Tool for a bar bender that folds flat bar to a right angle with under 5 mm inside radius, and a little beyond to allow for springback.

- Datum: the hinge axis, x along the fixed yoke. A bare 14 mm hinge pin stands at x = 0. The tool slides in sideways between the yoke's two legs, and a 14 mm pin is then dropped through legs and tool at x = 61. It may lean on a 22 mm round column at x = 150.
- It rests on a 26 mm wide support at x = 82. Above that, 54 mm are free.
- The bar, up to 6.4 mm thick, runs between hinge pin and tool, on the pin's +y side. A roller on the lever folds it clockwise, seen from above.
- Folding takes about 145 N m in the bar.
- Fitted by hand; 2,000 a year.

The tool is a wedge: a face for the bar, an edge to fold it over, and a tail to stop it turning. The face is sloped at 28° and passes the hinge pin with a 6.6 mm gap. The edge has a 1.5 mm radius and a 60° nose, which leaves 30° for overbending.

The edge bears about 14 mm beyond the hinge pin's contact, so the pin pushes with some 10 kN and the edge carries about 15 kN. The tail, resting tangentially on the column, takes about 12 kN, and the tool's own pin about 25 kN. These are estimates to be tested.

The nose therefore stays solid. Only the tail is cored, behind 8 mm walls, which saves about 0.3 kg of 1.5. It is 50 mm high, and the 14.5 mm bore has nearly 8 mm of wall.

Investment casting in C45 forms wedge and pocket together. The bore is drilled, the edge induction hardened and the whole blackened.

CAD program (FreeCAD, mm):

```python
"""Sharp bend attachment. The origin is the bore's axis at the underside, 61 mm from the hinge axis, with x along the fixed yoke and z up.
Its tail bears on the round column, the bare hinge pin holds the bar to its face, and the lever's roller folds the bar over its edge."""

from math import asin, cos, degrees, radians, sin, tan
import FreeCAD as App
import Part
from FreeCAD import Vector

EDGE = 0.5  # broken edges
HOLE_PITCH = 21
BLOCK_HOLES = [40 + k * HOLE_PITCH for k in range(5)]
REAR_BOLT_X = 150
SPACER_D = 22
PIN_D = 14
DIE_H = 50
PIN_HOLE = 14.5
WEDGE_X, WEDGE_THROAT = BLOCK_HOLES[1], 6.6  # flat bar to 6.4 mm passes between its face and the hinge pin
WEDGE_R, WEDGE_BACK, WEDGE_FACE, WEDGE_TAIL = 15, 25, 70, 95
WEDGE_WALL, POCKET_X, POCKET_L, POCKET_R = 8, 15, 65, 3  # the tail is cored, the nose stays solid behind its edge
WEDGE_ANGLE, WEDGE_EDGE_R = 60, 1.5  # the bending edge leaves room to overbend
FACE_SLOPE = degrees(asin((WEDGE_R + WEDGE_THROAT + PIN_D / 2) / WEDGE_X))
TAIL_SLOPE = degrees(asin((WEDGE_R + SPACER_D / 2) / (REAR_BOLT_X - WEDGE_X)))


def wedge_plan():
    face, tail = radians(FACE_SLOPE), radians(TAIL_SLOPE)
    boss_start = Vector(-WEDGE_R * sin(face), -WEDGE_R * cos(face), 0)
    boss_end = Vector(WEDGE_R * sin(tail), -WEDGE_R * cos(tail), 0)
    flank_x = boss_start.x - WEDGE_FACE * cos(face)
    flank_y = boss_start.y + WEDGE_FACE * sin(face)
    relief_x = flank_x + (WEDGE_BACK - flank_y) / tan(radians(WEDGE_ANGLE - FACE_SLOPE))
    tail_end = boss_end + Vector(WEDGE_TAIL * cos(tail), WEDGE_TAIL * sin(tail), 0)
    boss = Part.Arc(boss_start, Vector(0, -WEDGE_R, 0), boss_end).toShape()
    sides = Part.makePolygon([
        boss_end,
        tail_end,
        Vector(tail_end.x, WEDGE_BACK, 0),
        Vector(relief_x, WEDGE_BACK, 0),
        Vector(flank_x, flank_y, 0),
        boss_start,
    ])
    return Part.Face(Part.Wire([boss] + sides.Edges))


def wedge_casting():
    pocket = Part.makeBox(
        POCKET_L, WEDGE_BACK + WEDGE_R, DIE_H - 2 * WEDGE_WALL,
        Vector(POCKET_X, -WEDGE_R - WEDGE_WALL, WEDGE_WALL),
    )
    pocket = pocket.makeFillet(POCKET_R, pocket.Edges)

    body = wedge_plan().extrude(Vector(0, 0, DIE_H))
    corners = [e for e in body.Edges if e.BoundBox.ZLength > DIE_H / 2 and e.CenterOfMass.y > 0]
    body = body.makeFillet(WEDGE_EDGE_R, corners)
    outlines = [e for e in body.Edges if e.BoundBox.ZLength < DIE_H / 2]
    body = body.makeChamfer(EDGE, outlines)
    return body.cut(pocket)


bore_r = PIN_HOLE / 2
result = (
    wedge_casting()
    .cut(Part.makeCylinder(bore_r, DIE_H))
    .cut(Part.makeCone(bore_r + EDGE, bore_r, EDGE))
    .cut(Part.makeCone(bore_r, bore_r + EDGE, EDGE, Vector(0, 0, DIE_H - EDGE)))
)
Part.show(result)
```
